A laser module with a round barrel, 12 mm in diameter, 35 mm long and 18 g in mass, must be held with its axis 12 mm above a flat metal plate and parallel to it. The plate has two 3.4 mm holes, 21 mm apart, on a line square to the beam and centred under it. During setting the barrel has to slide and turn, and after that it must not move, even when the carriage stops at 40 m/s²; the laser turns up to 0.18 W into heat, and 30 mounts are made a year.

A plain block does all of this. The barrel slides and turns in a reamed 12 mm bore, 12 mm above the foot, until an M3 set screw from the top fixes it. The shock is only 0.018 kg x 40 m/s² = 0.7 N, so one screw is enough.

The block is 16 mm long, which guides the barrel and leaves 9.5 mm of it free at each end to grip while setting. At 24 mm high it has 6 mm of metal above the bore for the set screw's thread, and 6 mm below.

The plate's holes lead to two M3 threads in the foot. At 10.5 mm from the middle they leave 3 mm to the bore and 2 mm to the sides of the 28 mm block. I mill it from 6061-T6, which carries the heat into the plate, and ream the bore last.

The model, in FreeCAD:

```python
"""Laser mount."""

from math import radians, tan
import FreeCAD as App
import Part
from FreeCAD import Vector

PY = Vector(0, 1, 0)
PZ = Vector(0, 0, 1)
NZ = Vector(0, 0, -1)
BOTH = (-1, 1)
PITCH = {3: 0.5, 4: 0.7, 5: 0.8, 6: 1, 8: 1.25, 10: 0.75, 16: 1.5}  # thread: pitch; the last two are fine threads, not used here
DRILL_POINT = 118
LIGHT_H = 12
LASER_D = 12
LASER_MOUNT = (28, 16, 24)


def tapped(piece, size, at, way, depth, blind=False):
    core = round(size - PITCH[size] + 0.01, 1)
    return drill(piece, at, way, core, depth + 3 * PITCH[size] * blind, blind, size, depth)


def drill(piece, at, way, d, depth, blind=False, tap=0, thread=0):
    """Cuts like holes from the piece: their mouths, the way the drill goes, its diameter, and how deep that diameter reaches."""
    for p in at:
        if tap:
            piece = piece.cut(Part.makeCylinder(tap / 2, thread, p, way))
        if depth > thread:
            piece = piece.cut(Part.makeCylinder(d / 2, depth, p, way))
        if blind:
            point_h = d / 2 / tan(radians(DRILL_POINT / 2))
            piece = piece.cut(Part.makeCone(d / 2, 0, point_h, p + way * depth, way))
    return piece


LASER_SCREW_X = 10.5

length, width, height = LASER_MOUNT
part = Part.makeBox(length, width, height, Vector(-length / 2, -width / 2, 0))
part = tapped(part, 3, [Vector(s * LASER_SCREW_X, 0, 0) for s in BOTH], PZ, 7, blind=True)
part = drill(part, [Vector(0, -width / 2, LIGHT_H)], PY, LASER_D, width)
part = tapped(part, 3, [Vector(0, 0, height)], NZ, height - LIGHT_H - LASER_D / 2 + 0.5)

result = part.removeSplitter()
Part.show(result)
```
